The top of a glue valve's air cylinder needs a removable, airtight closure that also brings in the air. From the cylinder's end face down, there is a 19 mm seal bore 3.5 mm deep, whose first 1.5 mm is a tapered lead-in, then an M18 x 1 thread to 9.5 mm. The piston rises to 10 mm below the face. The seal is an O-ring of 16 x 1.5 mm. Air at up to 6 bar arrives through an elbow with an M5 stud 4 mm long. The cylinder is 22 mm across, and a plate stands 12 mm from its axis. Technicians open the valve often to clean it. Volume: 600 a year.

Six bar on the 19 mm bore lifts the cap with 170 N, little for an M18 thread, so 6061 aluminium is enough. It is turned from bar.

The O-ring must not sit in the tapered lead-in, where it would hardly be squeezed. A plain land, 18.8 mm across and 1.5 mm long, fills that zone and pushes the ring down to the straight bore. There a groove 2 mm wide with a 16.6 mm root leaves 1.2 mm for the 1.5 mm cord: 20% squeeze.

The spigot ends 8.5 mm down, 1.5 mm above the piston. Outside, a 22 mm shoulder matches the cylinder and narrows to a 14 mm neck. Flats of 12 mm at its top take a spanner from the front. The M5 thread is 6 mm deep, and a 4.2 mm bore carries the air through. The total height of 30 mm above the face is not critical.

The part in build123d (millimetres):

```python
"""Air cap."""

from functools import cache
from build123d import *

CYLINDER_D = 22
AIR_CAP_HIGH, AIR_CAP_NECK, AIR_CAP_FLATS, SPIGOT, CAP_THREAD = 30, (14, 8), (12, 8), 7, 18
SEAL_ROOM = 2
CAP_SEAL_BORE = 19
SEAL_LEAD = 1.5
SEAL_DEEP, CAP_SPIGOT, LAND_PLAY = SEAL_LEAD + SEAL_ROOM, SEAL_LEAD + SPIGOT, 0.2  # a land on the cap carries the ring past the bore's lead-in
PITCH = {3: 0.5, 4: 0.7, 5: 0.8, 6: 1, 8: 1.25}
SIDES = (-1, 1)
CUT = Mode.SUBTRACT


def both(distance):
    """Two places that lie this far apart, about the middle."""
    return (-distance / 2, distance / 2)


def block(xs, ys, zs, mode=Mode.ADD):
    with Locations((sum(xs) / 2, sum(ys) / 2, sum(zs) / 2)):
        Box(abs(xs[1] - xs[0]), abs(ys[1] - ys[0]), abs(zs[1] - zs[0]), mode=mode)


def boss(d, z0, z1, mode=Mode.ADD):
    with Locations((0, 0, (z0 + z1) / 2)):
        Cylinder(d / 2, abs(z1 - z0), mode=mode)


def turned(*points, mode=Mode.ADD):
    """A body of revolution about z, from the (diameter, z) corners of its section."""
    section = Face(Wire.make_polygon([(d / 2, 0, z) for d, z in points]))
    add(Solid.revolve(section, 360, Axis.Z), mode=mode)


def groove(root, outside, z0, z1):
    turned((root, z0), (outside + 1, z0), (outside + 1, z1), (root, z1), mode=CUT)


def drilled(d, depth):
    boss(d, -depth, 0, CUT)


def tapped(size, depth, blind=False, pitch=None):
    drilled(size, depth)
    if blind:
        pitch = pitch or PITCH[size]
        drilled(size - pitch, depth + 2 * pitch)


def spanner_flats(d, flats, z0, z1):
    for side in SIDES:
        block((side * flats / 2, side * d), both(d), (z0, z1), CUT)


@cache
def make_air_cap():
    d, (neck, shoulder) = CYLINDER_D, AIR_CAP_NECK
    with BuildPart() as piece:
        turned((0, -CAP_SPIGOT), (CAP_THREAD - 1.4, -CAP_SPIGOT), (CAP_THREAD, 0.7 - CAP_SPIGOT), (CAP_THREAD, 0), (d, 0), (d, shoulder),
               (neck, shoulder + (d - neck) / 2), (neck, AIR_CAP_HIGH - 0.5), (neck - 1, AIR_CAP_HIGH), (0, AIR_CAP_HIGH))
        boss(CAP_SEAL_BORE - LAND_PLAY, -SEAL_LEAD, 0)
        groove(CAP_THREAD - 1.4, CAP_THREAD, -SEAL_DEEP, -SEAL_LEAD)
        spanner_flats(neck, AIR_CAP_FLATS[0], AIR_CAP_HIGH - AIR_CAP_FLATS[1], AIR_CAP_HIGH)
        with Locations((0, 0, AIR_CAP_HIGH)):
            tapped(5, 6)
            drilled(5 - PITCH[5], AIR_CAP_HIGH + CAP_SPIGOT)
    return piece.part


result = make_air_cap()
```
